On a pool robot's deck, touch keys and lamps sit in a potted recess. This part covers them, and the user reads and presses through it.
- Datum: middle of the recess at deck level; x right, y rear, z up, mm.
- Recess: 200 x 25, corners R3. The resin's surface lies 2.5 below the deck.
- Behind it, a removable lid has a straight front edge at y 16, 226 wide, whose lip stands 2.5 above the deck.
- In front, the handle's opening begins at y −22.
- Lamps must show when lit, and the board should stay unseen otherwise.
- Sun, chlorinated water, wet fingers and knocks from the lid.
- It is fixed for good; 30,000 a year.

Lamps have to shine through while the board stays hidden, so the strip is smoked polycarbonate, which also takes knocks from the lid. It is injection moulded and glued to the deck.

The plate is 2.5 thick, level with the lid's lip. It is 31 deep, and widens from 208 at the front to 226 at the rear, where it meets the lid's full width with a gap of 0.5. The front corners are rounded to 5, and the edges lean in by 4 degrees.

Underneath, a rim 2 deep and 1.4 thick drops into the recess with 0.2 of play, so the strip finds its place while the glue sets. It ends 0.5 above the resin. That leaves 2.5 of air under the plate, so the keys' sensitivity has to be proved on samples. The gate is on the rear edge, which the lid hides.

CAD program (FreeCAD, mm):

```python
"""Panel strip. The brief's datum, the middle of the recess at deck level, lies here at x 0, y -140, z 161."""

import math
import FreeCAD as App
import Part
from FreeCAD import Vector

DRAFT = 0.6  # degrees, on ribs, bosses and bores
AXLE_Z = 87
DECK_R = 74
DECK_Z = AXLE_Z + DECK_R
PANEL_Y, PANEL_HALF = (-155.5, -124.5), (104, 113)
TROUGH_HALF = 100
TROUGH_Y = (-152.5, -127.5)
LID_RIM = 163.5


def outline(corners, z, inset=0):
    """A closed wire at height z through counterclockwise corners (x, y, radius), moved in by the inset."""
    points = [Vector(x, y, z) for x, y, r in corners]
    count = len(points)
    bends = []
    for i, (x, y, r) in enumerate(corners):
        a = (points[i] - points[i - 1]).normalize()
        b = (points[(i + 1) % count] - points[i]).normalize()
        half_turn = a.getAngle(b) / 2
        inward = (b - a).normalize()
        corner = points[i] + inward * (inset / math.cos(half_turn))
        if r:
            radius = r - inset
            reach = radius * math.tan(half_turn)
            middle = corner + inward * (radius / math.cos(half_turn) - radius)
            bends.append((corner - a * reach, middle, corner + b * reach))
        else:
            bends.append((corner,))

    edges = []
    for i, bend in enumerate(bends):
        if len(bend) == 3:
            edges.append(Part.Arc(*bend).toShape())
        edges.append(Part.LineSegment(bend[-1], bends[(i + 1) % count][0]).toShape())
    return Part.Wire(edges)


def oblong(half, ys, r, grow=0):
    """The corners of a rectangle with round corners, from its half width."""
    x, low, high = half + grow, ys[0] - grow, ys[1] + grow
    return [(-x, low, r + grow), (x, low, r + grow), (x, high, r + grow), (-x, high, r + grow)]


def prism(corners, z, height, draft=DRAFT):
    """The outline drawn out from height z, its sides leaning in by the draft."""
    inset = abs(height) * math.tan(math.radians(draft))
    return Part.makeLoft([outline(corners, z), outline(corners, z + height, inset)], True, True)


(front, rear), (narrow, wide) = PANEL_Y, PANEL_HALF
face = [(-narrow, front, 5), (narrow, front, 5), (wide, rear, 0), (-wide, rear, 0)]
strip = prism(face, DECK_Z, LID_RIM - DECK_Z, 4)
strip = strip.fuse(prism(oblong(TROUGH_HALF, TROUGH_Y, 3, -0.2), DECK_Z, -2))  # locating rim
strip = strip.cut(prism(oblong(TROUGH_HALF, TROUGH_Y, 3, -1.6), DECK_Z - 2, 2))

result = strip.removeSplitter()
Part.show(result)
```
